The top plate of a welded lifting foot passes the load from a support block to the foot's two side plates. 160 a year, used indoors.

Distances are from the foot's turning axis:
- Hub face at 45 mm and end plate at 410 mm; the deck is welded to the hub.
- Side plates: inner faces 90 mm apart, welded along the deck.
- Deck surface: 50 mm above the sole.
- Support block: centred at 362 mm and welded on top. The smallest is 70 mm long and 65 mm wide.
- Load on the block: 2.45 kN downward, or twice that if the body rocks.
- The foot has to slide under a car's sill, so keep it low and light.

Hub, end plate and side plates leave an opening of 365 x 90 mm, so a plain rectangle fills it, and only the thickness is open.

The load does not bend the plate over its whole width. The narrowest block is 65 mm wide, which leaves a strip of 12.5 mm at each side. Half the load, 1.23 kN, acts over that distance along 70 mm of block. In 6 mm plate this gives 15.3 N m on a modulus of 420 mm³, or about 36 MPa, and 73 MPa if the body rocks.

That is low for S235, and 6 mm is still thick enough to weld along both edges without much distortion. The deck is laser-cut with square corners to fit close in the box, and has no holes.

The model, in build123d:

```python
"""Foot deck. x runs along the foot, z up. The origin is the middle of the underside, 227.5 mm from the foot's turning axis and 44 mm above the sole."""

from build123d import *

X = Vector(1, 0, 0)
Z = Vector(0, 0, 1)
LEAD_IN = 0.8
FOOT_LENGTH = 410
FOOT_T = 6
FOOT_HUB = (90, 90, 70)
ON = (Align.CENTER, Align.CENTER, Align.MIN)
CUT = Mode.SUBTRACT


def facing(origin, z=Z, x=None):
    """A place whose z axis points along z. Unless x is given, its y axis points up."""
    z = Vector(z)
    return Location(Plane(origin, x_dir=x if x is not None else X if abs(z.Z) > 0.999 else Z.cross(z), z_dir=z))


def rounded(w, h, r, holes=(), d=0, plane=Plane.XY):
    """A rectangle with round corners and round holes."""
    with BuildSketch(plane) as sketch:
        RectangleRounded(w, h, r) if r else Rectangle(w, h)
        if holes:
            with Locations(*holes):
                Circle(d / 2, mode=CUT)
    return sketch.sketch


def rod(at, along, d, length, mode=Mode.ADD):
    with Locations(facing(at, along)):
        Cylinder(d / 2, length, align=ON, mode=mode)


def drill(holes):
    for hole in holes:
        core = hole.d - hole.pitch
        rod(hole.at, hole.along, core, hole.depth, CUT)
        if hole.thread:
            rod(hole.at, hole.along, hole.d, hole.thread, CUT)
        if hole.blind:
            with Locations(facing(Vector(hole.at) + hole.along * hole.depth, hole.along)):
                Cone(core / 2, 0, 0.3 * core, align=ON, mode=CUT)
        if hole.ream:
            with Locations(facing(hole.at, hole.along)):
                Cone(core / 2 + LEAD_IN, core / 2 - 1, LEAD_IN + 1, align=ON, mode=CUT)


def plate(sketch, t, holes=()):
    with BuildPart() as piece:
        extrude(sketch, t)
        drill(holes)
    return piece.part


size = (FOOT_LENGTH - FOOT_HUB[0] / 2, FOOT_HUB[1], FOOT_T)
r = 0
holes = ()

result = plate(rounded(*size[:2], r), size[2], holes)
```
